This cover closes a toy robot's left foot over its drive. Heights are from the sole's top face; other distances from the leg's axis.

- Sole: toe 37.6 mm wide, reaching 34.6 ahead; heel 35.4 wide, reaching 21.6 back; they meet 2.5 ahead. The cover's rim lies 0.3 inside its edge at toe and heel.
- Shin above: a seam that in side view runs through (back, up) −19, 22.7; −4.5, 6; −2, 5.2; 0.5, 6.3; 3.3, 9.9; 8, 12.3; 13, 10.9; 17.5, 7.5; 24, 6.2.
- Two screws from below, 10.3 each side and 23 ahead. They pass a plate whose top is at 4.1 and stand 6 mm out of it.
- Gear case: 13.9 outward, up to 7.5 high there and 11.5 within 7 of the axis. Motor: 15.7 inward, 12 ahead, 5.7 high.
- A loose axle, 0.7 up and 8 back, ends 15.4 outward and mustn't slip out.
- Heel cap: bonded outside, with a 2.4 mm peg 8.5 back and 4.5 up; it reaches down to the sole.
- The 320 g toy falls from 0.85 m, often on its toes.
- 60,000 a year.

Falls and kicks land on the toe, so its front and top are 2 mm thick, while the sides and heel are 1.4. I mould it in white ABS, which is tough and needs no painting.

The shape is a domed toe and a plain heel that meet in a crease. Its top is cut to the shin's seam, and its foot is flat on the sole. The inside is open downwards, so one core forms it all.

Two 4 mm bosses come down to the plate and carry pilots 6.8 mm deep, enough for 6 mm of screw. No fastener shows from above.

The axle's end faces the slot for the heel cap's peg, so the bonded cap, about 2 mm beyond it, keeps the axle in. No clip is needed.

The heel cap's peg enters a slot that is open at the bottom. A round hole there would need a slide in the mould. The parting line is at the rim, and the gate is on the rim at the front of the toe, trimmed flush. From there the thick toe fills first, and the streams that run round the ankle opening meet at the heel. With a gate at the heel they would meet in a weld line down the toe, where the falls land.

CAD program (build123d, mm):

```python
"""Boot left. Z = 0 lies 7.3 below the sole's top face (SOLE_TOP), from which the brief counts; -Y is ahead, +X outward."""

import math
from functools import cache
from build123d import *

DRAFT, LEAST_DRAFT = 1.0, 0.65
PILOT_D = 1.6
BOSS_D = 4.0
PIN_D = 2.0
LIFT = 1  # of the whole figure on its wheels; the heights below leave it out
PEG_D = 2.4
INSTEP = [(-19, 30), (-4.5, 13.3)]
ANKLE = [(-2, 12.5), (0.5, 13.6), (3.3, 17.2), (8, 19.6), (13, 18.2), (17.5, 14.8), (24, 13.5)]
SOLE_TOP = 7.3
TOE_Y, TOE = -14.5, (18.5, 19.8, 26, 17.6, 17.6, 2.25, 2.15, 2.15)
HEEL_Y, HEEL = 8, [(SOLE_TOP, -17.4, 17.4, -22, 13.3, 2.6), (14, -16.6, 16.6, -21, 12.2, 2.6), (21.5, -15.2, 15.2, -19, 9.8, 2.6)]
NOTCH_Y = -2.5
BOOT_WALL = 1.4
TOE_EXTRA = 0.6
HEEL_CAP_AT = (16.6, 8.5, 11.8)
SOLE_SCREWS, APRON_T = [(-10.3, -23), (10.3, -23), (-10.3, 2)], 2.4
TYRE_D = 18
AXLE_Z = TYRE_D / 2 - LIFT
CASE_SPLIT = AXLE_Z + PIN_D / 2
SLOPE, LEAST_SLOPE = (math.tan(math.radians(angle)) for angle in (DRAFT, LEAST_DRAFT))


def ring(z, x0, x1, y0, y1, n, widest=0):
    """A level outline between an ellipse (n = 2) and a rectangle."""
    points = []
    for k in range(24):
        s, c = math.sin(math.radians(15 * k + 7)), math.cos(math.radians(15 * k + 7))
        r = (abs(s) ** n + abs(c) ** n) ** (-1 / n)
        points.append((widest + r * s * (x1 - widest if s > 0 else widest - x0), r * c * (y1 if c > 0 else -y0), z))
    return Wire([Edge.make_spline(points, periodic=True, parameters=list(range(25)))])


def sleeve(rows, wall=0, below=0, above=0):
    """A smooth body through rows, wall inside them, and run on past its ends."""
    rings = []
    for k, (z, x0, x1, y0, y1, *rest) in enumerate(rows):
        rings.append(ring(z - below * (k == 0) + above * (k == len(rows) - 1), x0 + wall, x1 - wall, y0 + wall, y1 - wall, *rest))
    return Solid.make_loft(rings)


@cache
def egg(size, wall=0):
    """A smooth closed body, wall inside its size."""
    half, front, back, up, down = (v - wall for v in size[:5])
    rings = []
    for k in range(16):
        t = math.radians(-87 + 174 * k / 15)
        n = size[6] if t > 0 else size[7]
        r = (abs(math.sin(t)) ** n + math.cos(t) ** n) ** (-1 / n)
        s = r * math.cos(t)
        rings.append(ring(r * math.sin(t) * (up if t > 0 else down), -half * s, half * s, -front * s, back * s, size[5]))
    return Solid.make_loft(rings)


def post(d, tip, root, slope=SLOPE):
    """A boss or a cored hole: d across at its tip, with draft toward its root."""
    way = Vector(root) - Vector(tip)
    return Solid.make_cone(d / 2, d / 2 + slope * way.length, way.length, Plane(tip, z_dir=way))


def pilot(mouth, bottom, d=PILOT_D):
    """A cored hole in which a screw forms its thread."""
    way = Vector(bottom) - Vector(mouth)
    r = d / 2 + 0.04
    return Solid.make_cone(r, r - way.length * LEAST_SLOPE, way.length, Plane(mouth, z_dir=way))


def rib(x, y, z, along, corner=0, draft=DRAFT):
    """A rib or a pocket with draft: it has its size at the first limit of the axis along, and grows toward the second."""
    limits = dict(X=x, Y=y, Z=z)
    tip, root = limits[along]
    across = [name for name in "XYZ" if name != along]
    grown = math.tan(math.radians(draft)) * abs(root - tip)
    centre = [root if name == along else sum(limits[name]) / 2 for name in "XYZ"]
    plane = Plane(centre, [name == across[0] for name in "XYZ"], [(name == along) * (tip - root) for name in "XYZ"])
    width, height = (abs(limits[name][1] - limits[name][0]) + 2 * grown for name in across)
    with BuildPart() as part:
        with BuildSketch(plane):
            RectangleRounded(width, height, corner + grown) if corner else Rectangle(width, height)
        extrude(amount=abs(root - tip), taper=draft)
    return part.solid()


def under_ankle(rise=0):
    """All that lies under the scalloped seam between shin and boot."""
    start, foot = ((y, z + rise) for y, z in INSTEP)
    points = [(y, z + rise) for y, z in ANKLE]
    with BuildPart() as part:
        with BuildSketch(Plane.YZ):
            with BuildLine():
                Line(start, foot)
                Spline(foot, *points)
                Polyline(points[-1], (50, points[-1][1]), (50, -10), (-60, -10), (-60, start[1]), start)
            make_face()
        extrude(amount=45, both=True)
    return part.solid()


def boot_body(wall=0):
    """The toe's dome and the heel, which meet in a crease at the notch."""
    step = NOTCH_Y - wall / 2
    heavier = TOE_EXTRA * wall / BOOT_WALL  # the front and top take the knocks
    toe = (Pos(0, TOE_Y, SOLE_TOP) * egg((TOE[0], TOE[1] - heavier, TOE[2], TOE[3] - heavier, *TOE[4:]), wall)).split(Plane.XZ.offset(-step), Keep.TOP)
    heel = (Pos(0, HEEL_Y, 0) * sleeve(HEEL, wall, 1, 0.3 * bool(wall))).split(Plane.XZ.offset(-step), Keep.BOTTOM)
    return toe.fuse(heel)


def peg_notch():
    """Takes the heel cap's peg.."""
    _, y, z = HEEL_CAP_AT
    r = PEG_D / 2 + 0.08
    return rib((12, 20), (y - r, y + r), (z + r, 0), "Z")


@cache
def make_boot_left():
    with BuildPart() as room:
        add(boot_body(BOOT_WALL))
        add([post(BOSS_D, (x, y, CASE_SPLIT + APRON_T), (x, y, 26)) for x, y in SOLE_SCREWS[:2]], mode=Mode.SUBTRACT)
    with BuildPart() as part:
        add(boot_body())
        split(bisect_by=Plane.XY.offset(SOLE_TOP))
        add(room.part, mode=Mode.SUBTRACT)
        add(under_ankle(), mode=Mode.INTERSECT)
        add([pilot((x, y, CASE_SPLIT + APRON_T), (x, y, 18.2)) for x, y in SOLE_SCREWS[:2]], mode=Mode.SUBTRACT)
        add(peg_notch(), mode=Mode.SUBTRACT)
    return part.part


result = make_boot_left()
```
